When no sonar is plugged in, its socket on the boat's deck lies open to rain. It needs a cap that wet, cold fingers can pull off and push back without turning it.

The socket is a panel-mounted M8 type. Measured up from the deck, its round flange is 13 mm across and 3 mm high. The M8 x 1 inner thread goes 7 mm down from the flange's top. In its middle stands a contact carrier, 5.4 mm in diameter, whose top is 0.5 mm below the flange's. A second capped socket, 14 mm across its cap, has its centre 17 mm away. Nothing may press on the contacts. 6,000 a year.

A screwed plug would be slow with cold fingers, so this one pushes in. It has to give as it passes the thread's crests and then grip them, which calls for a soft material: TPE, injection moulded in one shot.

A hollow stub, 7.4 mm across under the head and 4 mm long, goes down between thread and contact carrier. Its bore is 5.7 mm at the mouth, so it clears the 5.4 mm carrier, and it ends 2.5 mm above the carrier's top, so nothing touches the contacts. The stub's wall is 0.8 to 0.9 mm, and some 0.8 mm lie between the thread's crests and the carrier, so the TPE that the crests displace must flow into the grooves. They have room for it: the stub's section is about 17 mm², and carrier and thread leave some 20 mm², grooves included. A stub 8.2 mm across, a little wider than the thread's 8 mm grooves, would have 27 mm² and couldn't be pushed home by hand. At 7.4 mm the stub is still 0.3 to 0.5 mm wider than the 6.9 mm across the crests, so it grips. The force to push it in is to be tested.

The head is 14 mm across and lies on the 13 mm flange, which sheds rain past the joint. It leaves 3 mm to the neighbouring cap. A tab, 6 mm wide and 1.5 mm thick, sticks out 5 mm to one side for pulling. Pointed at the neighbouring cap it would run 2 mm into it, so the cap goes on with its tab turned away. The mould parts under the head.

CAD program (build123d, mm):

```python
"""Sonar cap. It lies on the socket's flange, and its hollow stub grips in the M8 thread."""

import math
from build123d import *

DRAFT = 1
CAP_D, CAP_H = 14, 7.5
SONAR_MATE = 8
SONAR_CORE = 5.4
SONAR_FACE = 3


def tan(angle):
    return math.tan(math.radians(angle))


def post(x, y, z0, z1, d, draft=DRAFT):
    """A round boss or core pin, d across at z0, that narrows toward z1."""
    way = Plane((x, y, z0), z_dir=(0, 0, z1 - z0))
    high = abs(z1 - z0)
    return Solid.make_cone(d / 2, d / 2 - high * tan(draft), high, way) if draft else Solid.make_cylinder(d / 2, high, way)


def slab(x, y, wide, long, z0, z1, r=0, draft=DRAFT):
    """A pad, rib or pocket, wide x long at z0, that narrows toward z1."""
    with BuildPart() as pad:
        with BuildSketch(Plane((x, y, z0), x_dir=(1, 0, 0), z_dir=(0, 0, z1 - z0))):
            RectangleRounded(wide, long, r) if r else Rectangle(wide, long)
        extrude(amount=abs(z1 - z0), taper=draft)
    return pad.part


def cap_head(z):
    """A cap's head from z up, with its pull tab."""
    with BuildPart() as head:
        add(post(0, 0, z, CAP_H, CAP_D))
        fillet(head.edges().group_by(Axis.Z)[-1], 1)
        add(slab(8, 0, 8, 6, z, z + 1.5, 2))
    return head.part


with BuildPart() as cap:
    add([cap_head(SONAR_FACE), post(0, 0, SONAR_FACE, -1, SONAR_MATE - 0.6)])  # wider than the thread's crests, but the grooves have room for what they displace
    add(post(0, 0, -1.1, CAP_H - 2.5, SONAR_CORE + 0.3, 0.5), mode=Mode.SUBTRACT)

result = cap.part
```
